Middle of a micro servo's case, gears above, motor and electronics below. Origin: middle of the lower joint, Z up, X toward the lead. Millimetres.
- Outline 23 × 12.4; upper joint Z 8.8.
- Axes at Y 0: motor X −5.7, gear pin −0.3, output 5.4.
- Motor 10 across Y, 8 over flats; front Z 7.6, nose Ø3.98 × 1.
- Pin Ø1, foot Z 7.2; a Ø9.3 wheel turns round it from Z 9.0 up.
- Press-in bush Ø3.02, flange Ø4.3 × 0.4 flush on top; 37 N sideways, 50 N down.
- Potentiometer Ø9, top Z 6.4, keyway toward +X, 1.85 wide at the top, 1.70 at the lower face, Z 3.4.
- Upper cover: bores Ø10.6 × 1 at X ±5.4.
- Lower cover: tapered seats Ø1.6 × 0.9, open inward, at X 0.8, Y ±4.75; end slot 4.4 wide (4.7 at the joint), to be closed down to Z −6.2.
- Board pressed upward, top Z −5.1, end X 9.8.
- Four Ø1.4 screws, X ±10.2, Y ±4.9.
- 0.5 W of heat; 50,000 yearly.

Gear centres decide how this is made. The shape is die-cast in A380, which carries the heat and holds a press fit. The nose hole, bush seat, pin hole and two locating lips are then cut in one set-up from above, so all three axes share one reference. The lips finish at Ø10.56 mm, 0.04 mm under the cover's bores.

The deck is 1.2 mm thick, too thin for either the pin or the bush. A boss on the rib beside the motor's flat takes the pin's foot. Another boss, 1.2 mm deep, lengthens the bush's seat to 2.0 mm under its flange and gives the potentiometer its face at Z 6.4.

A tongue, 4.2 mm wide at its foot, hangs from the end wall and closes the lower cover's slot. The rib behind it is 1.2 mm wide at its foot and widens with the draft to 1.65–1.80 mm in the potentiometer's keyway, which leaves 0.05 mm of play; its foot stops the board at Z −5.1. Two cast, tapered pins locate the lower cover.

The model, in CadQuery:

```python
"""Middle body."""

import math
import cadquery as cq

CASE_L, CASE_W, CASE_R = 23.0, 12.4, 0.5
LOW_SEAM = 9.5
HIGH_SEAM = 18.3
DRAFT = 1.0
TOWER_R = 0.3
WALL, DECK_T, CORE_DRAFT, CORE_R, FLOOR_R = 1.0, 1.2, 1.5, 0.8, 0.5
NOTCH_TOP = 3.3
TONGUE_W = 4.2
TONGUE_X, KEY_X, KEY_W = 10.35, 9.1, 1.2
SCREW_X = 10.2
SCREW_Y = 4.9
SCREW_HOLE = 1.5
POST_R = 1.35
PILOT_X, PILOT_Y, PILOT_D, PILOT_H, PILOT_POST_R = 0.8, 4.75, 1.4, 0.8, 0.9
LIP_D, LIP_T, LIP_H, LIP_SWEEP, LIP_PLAY, LIP_DRAFT = 10.6, 1.0, 0.9, 204, 0.04, 5.0
RIB_T, RIB_H, RIB_R, PIN_BOSS_W, PIN_BOSS_L, PIN_BOSS_R = 1.1, 2.0, 0.3, 2.6, 2.4, 1.0
STOCK, LEAD_IN, CLEAR, DRILL_POINT = 0.2, 0.3, 0.1, 140
MESH = [(0.2, 9, 45), (0.2, 10, 47), (0.2, 13, 44), (0.3, 8, 30)]
PIN_D = 1.0
PIN_SEAT = 1.6
CENTRES = [module * (pinion + wheel) / 2 for module, pinion, wheel in MESH]
OUTPUT_X = 5.4
PIN_X = OUTPUT_X - CENTRES[3]
MOTOR_X = PIN_X - CENTRES[0]
BUSH_D = 3.0
BUSH_BOSS_D = 6.4
BUSH_BOSS_H = 1.2
FLANGE_T = 0.4
FLANGE_SEAT_D = 4.5
MOTOR_FLATS = 8.0
MOTOR_L = 12.0
GLUE_GAP = 0.1
POCKET_MOUTH = 10.5
NOSE_D = 4.0
TAIL_L = 0.7
DECK_UNDER = HIGH_SEAM - DECK_T
BOARD_TOP = DECK_UNDER - MOTOR_L - TAIL_L
PILOTS = [(PILOT_X, sy * PILOT_Y) for sy in (1, -1)]
SCREWS = [(sx * SCREW_X, sy * SCREW_Y) for sx in (1, -1) for sy in (1, -1)]
RINGS = [(OUTPUT_X, 0), (-OUTPUT_X, 0)]


def slope(height, angle):
    return height * math.tan(math.radians(angle))


def point_length(d):
    return d / 2 / math.tan(math.radians(DRILL_POINT / 2))


def cup(depth):
    """The room of a case piece, from its seam toward +Z, with a post for the screw in each corner, and for each pilot."""
    room = (
        cq.Workplane("XY")
        .rect(CASE_L - 2 * WALL, CASE_W - 2 * WALL)
        .extrude(depth, taper=CORE_DRAFT)
    )
    for places, r in [(SCREWS, POST_R), (PILOTS, PILOT_POST_R)]:
        post = cq.Solid.makeCone(r, r + slope(depth, CORE_DRAFT), depth)
        room = room.cut(
            cq.Workplane("XY").pushPoints(places).eachpoint(lambda loc: post.moved(loc))
        )
    room = room.edges().filter(lambda e: e.BoundingBox().zlen > depth / 2).fillet(CORE_R)
    return room.faces(">Z").edges().fillet(FLOOR_R)


def pilots():
    """The tapered pins, from the seam toward -Z."""
    r = PILOT_D / 2
    pin = cq.Solid.makeCone(
        r - slope(PILOT_H, LIP_DRAFT), r, PILOT_H, cq.Vector(0, 0, -PILOT_H)
    )
    return cq.Workplane("XY").pushPoints(PILOTS).eachpoint(lambda loc: pin.moved(loc))


def blind_hole(d, depth):
    """A drilled hole with its point, from the origin toward -Z."""
    return (
        cq.Workplane("XZ")
        .polyline([(0, 0), (d / 2, 0), (d / 2, -depth), (0, -depth - point_length(d))])
        .close()
        .revolve(360, (0, 0, 0), (0, 1, 0))
    )


def lead_in(d, size=LEAD_IN):
    """The chamfer at the mouth of a hole that runs toward -Z."""
    return cq.Workplane(
        obj=cq.Solid.makeCone(d / 2, d / 2 + size, size, cq.Vector(0, 0, -size))
    )


def shell(height):
    """The drafted outside of a case piece, from its seam up."""
    outline = cq.Sketch().rect(CASE_L, CASE_W).vertices().fillet(CASE_R)
    return cq.Workplane("XY").placeSketch(outline).extrude(height, taper=DRAFT)


def wedge(x0, x1, width, z0, z1):
    """A block on the middle plane that has these sizes at z0 and widens by the core's draft up to z1."""
    growth = 2 * slope(z1 - z0, CORE_DRAFT)
    return (
        cq.Workplane("XY", origin=((x0 + x1) / 2, 0, z0))
        .rect(x1 - x0, width)
        .workplane(offset=z1 - z0)
        .rect(x1 - x0 + growth, width + growth)
        .loft()
    )


def lips(d, inner_d):
    """Two open rings on the deck, one round each end of the gear room."""
    gap = 2 * (OUTPUT_X + LIP_D / 2 * math.cos(math.radians(LIP_SWEEP / 2)))
    return (
        cq.Sketch()
        .push(RINGS)
        .circle(d / 2)
        .circle(inner_d / 2, mode="s")
        .reset()
        .rect(gap, CASE_W, mode="s")
        .clean()
    )


def motor_pocket(depth):
    return (
        cq.Workplane("XY")
        .circle(POCKET_MOUTH / 2)
        .extrude(depth, taper=DRAFT)
        .faces(">Z")
        .edges()
        .fillet(TOWER_R)
        .intersect(
            cq.Workplane("XY").box(
                MOTOR_FLATS + GLUE_GAP, CASE_W, depth, centered=(True, True, False)
            )
        )
        .translate((MOTOR_X, 0, 0))
    )


def rib_outline(z, inset):
    """The rib with the boss of the gear pin, drawn in by the inset."""
    t, y = RIB_T - inset, (CASE_W - WALL) / 2 - inset
    x, w, r = PIN_BOSS_L - inset, PIN_BOSS_W / 2 - inset, PIN_BOSS_R - inset
    return (
        cq.Workplane("XY", origin=(0, 0, z))
        .moveTo(inset, -y)
        .lineTo(t, -y)
        .lineTo(t, -w)
        .lineTo(x - r, -w)
        .tangentArcPoint((x, r - w), relative=False)
        .lineTo(x, w - r)
        .tangentArcPoint((x - r, w), relative=False)
        .lineTo(t, w)
        .lineTo(t, y)
        .lineTo(inset, y)
        .close()
        .val()
    )


def rib():
    """It keys the motor's flat and carries the boss of the gear pin; origin under the deck, on that flat."""
    bar = cq.Solid.makeLoft(
        [rib_outline(0, 0), rib_outline(-RIB_H, slope(RIB_H, CORE_DRAFT))]
    )
    return (
        cq.Workplane("XY")
        .box(CASE_L, CASE_W, DECK_T, centered=(True, True, False))
        .union(cq.Workplane(obj=bar))
        .faces()
        .filter(lambda f: len(f.innerWires()) > 0)
        .map(lambda f: f.innerWires()[0])
        .edges()
        .fillet(RIB_R)
    )


def bush_boss():
    """Boss of the bush, tied to the end wall; origin under the deck, on the output's axis."""
    return (
        cq.Workplane("XY")
        .circle(BUSH_BOSS_D / 2)
        .extrude(BUSH_BOSS_H, taper=2 * CORE_DRAFT)
        .union(
            cq.Workplane("XY", origin=(BUSH_BOSS_D / 2, 0, 0))
            .rect(BUSH_BOSS_D, TONGUE_W)
            .extrude(BUSH_BOSS_H, taper=2 * CORE_DRAFT)
        )
        .mirror("XY")
    )


def tongue():
    """It closes the lead's slot. The rib behind it keys the potentiometer and, at its foot, backs the board. Origin in the middle of the lower seam."""
    under = DECK_UNDER - LOW_SEAM
    return (
        shell(under)
        .union(shell(LOW_SEAM).mirror("XY"))
        .intersect(wedge(TONGUE_X, CASE_L, TONGUE_W, NOTCH_TOP - LOW_SEAM, under))
        .union(wedge(KEY_X, TONGUE_X + CLEAR, KEY_W, BOARD_TOP - LOW_SEAM, under))
    )


def middle_body_casting():
    """Origin in the middle of the lower seam."""
    deck, under = HIGH_SEAM - LOW_SEAM, DECK_UNDER - LOW_SEAM
    room = (
        cup(under)
        # The walls are eased beside the motor
        .union(motor_pocket(under))
        .cut(rib().translate((MOTOR_X + MOTOR_FLATS / 2 + GLUE_GAP, 0, under)))
        # The potentiometer bears on the boss of the bush
        .cut(bush_boss().translate((OUTPUT_X, 0, under)))
    )
    rings = (
        cq.Workplane("XY", origin=(0, 0, deck))
        .placeSketch(lips(LIP_D + 2 * STOCK, LIP_D - 2 * LIP_T))
        .extrude(LIP_H, taper=LIP_DRAFT)
    )
    return shell(deck).cut(room).union(tongue()).union(pilots()).union(rings)


deck = HIGH_SEAM - LOW_SEAM
top = cq.Workplane("XY", origin=(0, 0, deck))

# Lips finished to the cover's bores
lip_stock = (
    cq.Workplane("XY", origin=(0, 0, deck))
    .rect(CASE_L, CASE_W)
    .pushPoints(RINGS)
    .circle((LIP_D - LIP_PLAY) / 2)
    .extrude(LIP_H)
)
body = middle_body_casting().cut(lip_stock)

# Seats of the motor's nose and the bush
body = (
    body.copyWorkplane(top)
    .moveTo(MOTOR_X, 0)
    .circle(NOSE_D / 2)
    .cutBlind(-DECK_T)
    .moveTo(OUTPUT_X, 0)
    .circle(BUSH_D / 2)
    .cutBlind(-(DECK_T + BUSH_BOSS_H))
    .moveTo(OUTPUT_X, 0)
    .circle(FLANGE_SEAT_D / 2)
    .cutBlind(-FLANGE_T)
    .cut(lead_in(BUSH_D).translate((OUTPUT_X, 0, deck - FLANGE_T)))
)
body = body.cut(blind_hole(PIN_D, PIN_SEAT).translate((PIN_X, 0, deck))).cut(
    lead_in(PIN_D).translate((PIN_X, 0, deck))
)
body = body.copyWorkplane(top).pushPoints(SCREWS).circle(SCREW_HOLE / 2).cutBlind(-deck)

result = body
```
